A robotic mower's front castors roll and swivel over the lawn all day. Each needs a soft running surface on its plastic wheel.

What it has to suit:

- The seat is 38 mm wide, tapering from 72.6 mm across at the fixed flange to 71.6 at the other end.
- A flange at each end, 82 mm across and 3 mm thick. The second is screwed on after the tread. The fixed one has a 1.5 mm radius at its root.
- The axle runs 47 mm above the ground.
- A steel arm passes 33 mm from the wheel's middle plane.
- Load up to 87 N steady, 260 N in shocks.
- It swivels on the spot without tearing grass, and crosses stone edging.
- Sun, water and fertiliser.
- Replaceable without glue. 4,000 a year.

The flanges can do the holding, so the tread is a plain moulded rubber ring with no glue and no insert. Its 72 mm bore is stretched by 0.6 mm at the fixed flange and slips on easily from the other end. The body fills the 38 mm between the flanges. Above them it widens to 44 mm, with a 3 mm step at each side that covers their rims, so stone edging meets rubber and not plastic.

The axle height fixes the outside at 94 mm, which leaves 11 mm of rubber under the middle to soften shocks.

The running face is crowned. It is level within 0.2 mm over the middle 16 mm and falls 2 mm toward each side, with rounded edges. On firm ground the wheel then swivels on a narrow band and scrubs less; on soft ground the full width carries. A 1.5 mm radius inside the bore clears the root of the fixed flange.

CAD program (CadQuery, mm):

```python
"""Castor tread."""

import cadquery as cq

CASTOR_R = 47
WALL = 3
COVE_R = WALL / 2
CASTOR_W = 44
CHEEK_R = 41
CORE_R = 36


def outline(points):
    """A polygon through (u, v) or (u, v, corner radius)."""
    corners = [p[:2] for p in points]
    sketch = cq.Sketch().polygon([*corners, corners[0]])
    for p in points:
        if len(p) > 2 and p[2] > 0:
            corner = cq.selectors.NearestToPointSelector((p[0], p[1], 0))
            sketch = sketch.reset().vertices(corner).fillet(p[2])
    return sketch.reset()


def spun(points, angle=360):
    """A solid of revolution about z through (r, z) or (r, z, corner radius)."""
    return cq.Workplane("XZ").placeSketch(outline(points)).revolve(angle, (0, 0, 0), (0, 1, 0))


w = CASTOR_W / 2
result = spun(
    [
        (CORE_R, -w + 3, COVE_R),
        (CHEEK_R + 0.1, -w + 3),
        (CHEEK_R + 0.1, -w),
        (CASTOR_R - 2, -w, 3),
        (CASTOR_R, -8, 60),
        (CASTOR_R, 8, 60),
        (CASTOR_R - 2, w, 3),
        (CHEEK_R + 0.1, w),
        (CHEEK_R + 0.1, w - 3),
        (CORE_R, w - 3),
    ]
)
```
